Design the insulating base of a 320 A, 600 V meter socket, 15,000 a year. Datum: meter centre on the box's back wall; z forward (mm).

- Four hot copper feet, 4 thick, sit at z 31. M5 x 10 screws enter them from behind at (±45.5, ±36.5), (±51, ±65), where collars on the feet, 9 across, stand 1.2 back into the base. Stud heads, 19 across and 3 high, lie under them at (±51, ±85.5).
- An earthed 10 mm shaft runs along x at y 0, z 18, and needs side support.
- Its two cranks, x ±44.6 to ±51.6, swing 37.5 degrees each way from straight out. Their flanks, 8.5 off the crank's centre line at the shaft and 6 at 22 radius, must be stopped at both ends.
- Slides, x ±52 to ±54.5, sweep y ±36.1 and reach back to z 7.5.
- The wall has M5 threads at (79.5, ±73), (-79.5, -36.5).
- A centre plate lies at z 31, held by M4 screws from behind at (0, ±37). A fifth jaw, where one is fitted, needs a seat with a hole at (0, -64) and a second hole at (0, -83).

A 150 N pull at 190 mm reaches the two stops at about 17.6 mm: 150 x 190 / 17.6 / 2 = 810 N each.

Hot copper sits on this part while a lever hammers its stops, so it must insulate and stay rigid when warm. I chose BMC, a glass-filled polyester, compression moulded with 1 degree of draft.

Its body is 153 x 191 x 31 mm. It is cored from behind, which thins most of the deck to about 4 mm and gives access to the screws. Pockets 3.5 mm deep clear the 3 mm stud heads.

Windows reach y ±20 for the cranks and ±37.8 for the slides. The slides' slots are 3.5 mm wide, 0.5 mm clear on each side, so they guide as well.

At each end of the swing the crank's flank meets a sloping face at its own angle. A post behind this face runs down to the back wall, and ribs brace it against the 810 N.

The shaft lies in notches about 10.3 mm wide at its axis, open to the back, with thick cheeks beside them. Two grooves, 4 mm deep, lengthen the surface path between the poles. Three ears take the wall screws.

The model, in CadQuery:

```python
"""Block."""

from math import cos, radians, sin
import cadquery as cq

BLOCK_W, BLOCK_L, BLOCK_H, WALL, DRAFT = 153, 191, 31, 4, 1
END_STEP, END_STEP_Y = (17, 31), 8 - BLOCK_L / 2  # the lower end steps back to each side of its middle
EARS, EAR_R, EAR_H = [(79.5, 73), (79.5, -73), (-79.5, -36.5)], 10, 7
PLATE_SCREW_Y = 37
JAW = 36.5
TERMINAL_T, TERMINAL_STUD = 4, (51, 85.5)
TERMINAL_SCREWS, TERMINAL_COLLAR, BOSS_H = [(45.5, JAW), (51, 65)], 1.2, 2.8  # screwed from behind the block, tips 0.8 under the slide's track
DECK = BLOCK_H + TERMINAL_T
SHAFT_D = 10
SHAFT_Z = 18
SHAFT_NOTCH = [(SHAFT_D / 2 + 0.5, 0), (SHAFT_D / 2 + 0.05, SHAFT_Z + SHAFT_D / 2 + 0.25)]  # half of the gap in the block's wall
TRAVEL = 75
CRANK_R = 22
CRANK_PIN = 8
HUB_D = 18
SLEEVE_D = 14
CRANK_ROOT = HUB_D / 2 - 0.5
CRANK_HEAD = CRANK_PIN / 2 + 2
CRANK_ROOM = 20
STROKE = 2 * CRANK_R * sin(radians(TRAVEL / 2))
SLIDE_X = 52
SLIDE_T = 2.5
PLAY = 0.3
BLADE_X = SLIDE_X + SLIDE_T


def area(x0, x1, y0, y1, radius=0):
    """A rectangle between these limits."""
    face = cq.Sketch().push([((x0 + x1) / 2, (y0 + y1) / 2)]).rect(abs(x1 - x0), abs(y1 - y0)).reset()
    return face.vertices().fillet(radius).reset() if radius else face


def both_sides(half):
    """Points of one half, followed by their mirror image."""
    return [*half, *[(-x, y) for x, y in reversed(half)]]


def pad(face, start, end, taper=DRAFT):
    """A face extruded from one height to another."""
    return cq.Workplane("XY", origin=(0, 0, start)).placeSketch(face).extrude(end - start, taper=taper)


def bar(points, start, end):
    """A polygon in y-z, extruded along x."""
    return cq.Workplane("YZ", origin=(start, 0, 0)).polyline(points).close().extrude(end - start)


def four(x, y):
    return [(x, y), (-x, y), (-x, -y), (x, -y)]


inner_w, inner_l, under, slot = BLOCK_W / 2 - WALL, BLOCK_L / 2 - WALL, BLOCK_H - WALL, STROKE + SLEEVE_D / 2 + 4
swing = radians(TRAVEL / 2)
root, head = (
    (x * cos(swing) + y * sin(swing), y * cos(swing) - x * sin(swing) + SHAFT_Z)
    for x, y in ((CRANK_ROOT, 0), (CRANK_HEAD, CRANK_R))
)
heel, toe = (
    (root[0] + (head[0] - root[0]) * (z - root[1]) / (head[1] - root[1]), z)
    for z in (under, BLOCK_H - 0.5)
)
land = [heel, toe, (21, toe[1]), (21, under)]

block = pad(area(-BLOCK_W / 2, BLOCK_W / 2, -BLOCK_L / 2, BLOCK_L / 2, 14), 0, BLOCK_H)
block = block.cut(pad(area(2 - inner_w, inner_w - 2, -inner_l, inner_l, 10), 0, under - 3.8))  # cored from behind
for x0, x1 in ((-69.5, -29), (-13, 13), (29, 69.5)):
    block = block.cut(pad(area(x0, x1, -71, 71, 3), under - WALL, under))

for side in (1, -1):
    x = side * TERMINAL_STUD[0]
    block = block.cut(pad(area(side * 21 - 4.5, side * 21 + 4.5, -100, 100), BLOCK_H, under, 5))  # creepage groove
    block = block.union(pad(area(side * (END_STEP[0] - WALL), side * (END_STEP[1] + WALL), -inner_l - 2, END_STEP_Y + WALL, 1), under, 0))
    block = block.cut(pad(area(side * END_STEP[0], side * END_STEP[1], -100, END_STEP_Y, 1), BLOCK_H, 0))
    block = block.union(pad(area(side * 73.5 - 1.5, side * 73.5 + 1.5, -62, 62, 1), BLOCK_H, DECK, 3))
    for y0, y1 in ((75, 110), (-110, -75)):  # room for the stud heads
        block = block.cut(pad(area(x - 10.5, x + 10.5, y0, y1, 8), BLOCK_H, under + 0.5, 3))
    window = [(36, SLIDE_X + 1, CRANK_ROOM), (SLIDE_X - 0.5, BLADE_X + 0.5, slot), (SLIDE_X + 1, 58, 9)]
    for x0, x1, y in window:
        block = block.cut(pad(area(side * x0, side * x1, -y, y), BLOCK_H, under - 1))
    block = block.union(pad(area(side * 68 - 5, side * 68 + 5, -10, 10, 1), under, 0))  # cheeks back up the shaft
    block = block.cut(bar(both_sides(SHAFT_NOTCH), side * 62, side * 80))
    x0, x1 = side * (SLIDE_X - 7.5), side * (SLIDE_X - 0.6)
    for end in (1, -1):  # the crank's flank lands here; a post and two ribs take the load
        block = block.union(bar([(end * y, z) for y, z in land], x0, x1))
        ribs = pad(area(x1 - side * WALL, x1, end * 20.5, end * 29.5), under, 12).union(
            pad(area(-side, x1 - side * WALL / 2, end * 20.5, end * 24.5), under, 12)
        )
        block = block.union(ribs)
        block = block.union(pad(area(x0, x1, end * 17, end * 24.5), under, 0))

for x, y in EARS:
    ear = (
        cq.Sketch()
        .push([(x - 3.5 * x / abs(x), y)])
        .circle(EAR_R + 3.5)
        .reset()
        .rect(2 * inner_w, BLOCK_L, mode="s")
    )
    block = block.union(pad(ear, 0, EAR_H, 3))
    for rib in (y - 9, y + 9):
        block = block.union(pad(area(x - 5, x + 5, rib - 1.5, rib + 1.5, 1), EAR_H, 2 * EAR_H, 3))
    block = block.cut(cq.Workplane(obj=cq.Solid.makeCone(5.4, 6, DECK - EAR_H, cq.Vector(x, y, EAR_H))))
    block = block.cut(cq.Workplane(obj=cq.Solid.makeCone(2.75, 2.9, EAR_H, cq.Vector(x, y, 0))))

# seat for a fifth jaw
block = block.union(cq.Workplane(obj=cq.Solid.makeCone(7, 6.8, 1.5, cq.Vector(0, -64, BLOCK_H))))
block = block.cut(
    cq.Workplane("XY", origin=(0, 0, -1))
    .pushPoints([(0, -64), (0, -83), (0, PLATE_SCREW_Y), (0, -PLATE_SCREW_Y)])
    .circle(2.25)
    .extrude(DECK + 2)
)

for x, y in [point for screw in TERMINAL_SCREWS for point in four(*screw)]:
    collar = TERMINAL_COLLAR + PLAY
    block = block.union(cq.Workplane(obj=cq.Solid.makeCone(5.2, 5.4, BOSS_H, cq.Vector(x, y, under - BOSS_H))))
    block = block.cut(cq.Workplane(obj=cq.Solid.makeCone(4.8, 4.9, collar, cq.Vector(x, y, BLOCK_H - collar))))
    block = block.cut(cq.Workplane("XY", origin=(x, y, -1)).circle(2.75).extrude(DECK + 2))

result = block
```
